- Sliding rack that stops a pinion at both ends of a 90° turn. It carries no air pressure.
- Datum: the channel's axis, at the middle of the travel.
- Channel: 12.2 mm wide, 10.2 mm high, 0.5 mm corner radii, open at both ends. It is the only guide.
- Pinion: axis 14 mm above the datum, across the channel; module 1, 20 teeth, 20°, 12 mm wide.
- Buffers: 9 mm polyurethane pads on the channel's axis, one at each end. Travel between them is 15.7 mm, up to 17.5 mm as set.
- Timing: with the pads backed out to 28 mm from the middle, the rack must touch one when exactly 9.5 mm off centre.
- Load: 1,000 N from the pinion into either pad.
- Greased, in warm workshop air; 3,000 a year.

A rectangular channel suits bright flat bar: 12 × 10 mm C45 runs in it with 0.2 mm of play, and cannot roll. Its faces stay as drawn, but its four long edges are rounded to 0.5 mm: bright flats come sharp-edged, and a sharp corner needs 0.15 mm each way to clear the channel's corner radius, where there is 0.1 mm. Besides those edges, only the ends and the teeth need cutting.

Length follows from the timing contact: 2 × (28 − 9.5) = 37 mm. The pinion's pitch line lies 4 mm above the bar's axis, so the tooth tips come at 5 mm, exactly the bar's top face. The gaps are cut straight into it with no flat to mill first. Eleven gaps cover the widest travel and leave 1.6 mm of solid bar at each end to meet the pads.

The 1,000 N load runs through one tooth pair for part of the mesh. On the 11 mm of face inside the bar's rounded edges, contact reaches about 1,120 MPa, so the teeth are induction hardened. The bar is phosphated, which holds the grease. End edges have 0.3 mm chamfers.

CAD program (build123d, mm):

```python
"""Stop rack."""

import math
from build123d import *

BODY_L = 78
MOUTH = 0.3  # chamfer on the end edges
MODULE, TEETH, PRESSURE_ANGLE = 1, 20, 20
BACKLASH = 0.06  # off each tooth
ROOT_R = 0.3
PINION_W = 12
RACK_GAPS = 11
BORE_D = 16  # here only the height of the cut above the tooth tips
PISTON_L = 59
WAIST_R = 0.5
STOP_Z = -14  # the channel carries no pressure and needs no seal
STOP_RACK_R = 0.5
BUFFER_CORE = 7
BUFFER_PAD = 4
PITCH_R = MODULE * TEETH / 2
RACK_PITCH = math.pi * MODULE
STOP_LINE = -STOP_Z - PITCH_R
STOP_RACK_H = 2 * (STOP_LINE + MODULE)
STOP_RACK_L = PISTON_L - 2 * (BUFFER_CORE + BUFFER_PAD)  # touches a backed-out pad when 9.5 mm off centre


def rack_cut(line, flat_l):
    """The flat and the tooth gaps of a rack along x, teeth towards +z, pitch line at z = line."""
    lean = math.tan(math.radians(PRESSURE_ANGLE))
    half = (RACK_PITCH / 2 + BACKLASH) / 2
    top, root = line + MODULE, line - 1.25 * MODULE
    with BuildSketch() as gap:
        Polygon((-half + 1.25 * MODULE * lean, root), (half - 1.25 * MODULE * lean, root),
                (half + MODULE * lean, top), (-half - MODULE * lean, top), align=None)
        fillet(gap.vertices().group_by(Axis.Y)[0], ROOT_R)
    with BuildSketch(Plane.XZ) as cut:
        with Locations((0, top)):
            RectangleRounded(flat_l, BORE_D, WAIST_R, align=(Align.CENTER, Align.MIN))
        with GridLocations(RACK_PITCH, 0, RACK_GAPS, 1):
            add(gap.sketch)
    return cut.sketch


teeth = rack_cut(STOP_LINE, BODY_L)
with BuildPart() as rack:
    with BuildSketch(Plane.YZ):
        RectangleRounded(PINION_W, STOP_RACK_H, STOP_RACK_R)
    extrude(amount=STOP_RACK_L / 2, both=True)
    chamfer(rack.edges().filter_by(Plane.YZ), MOUTH)
    extrude(teeth, amount=PINION_W, both=True, mode=Mode.SUBTRACT)

result = rack.part
```
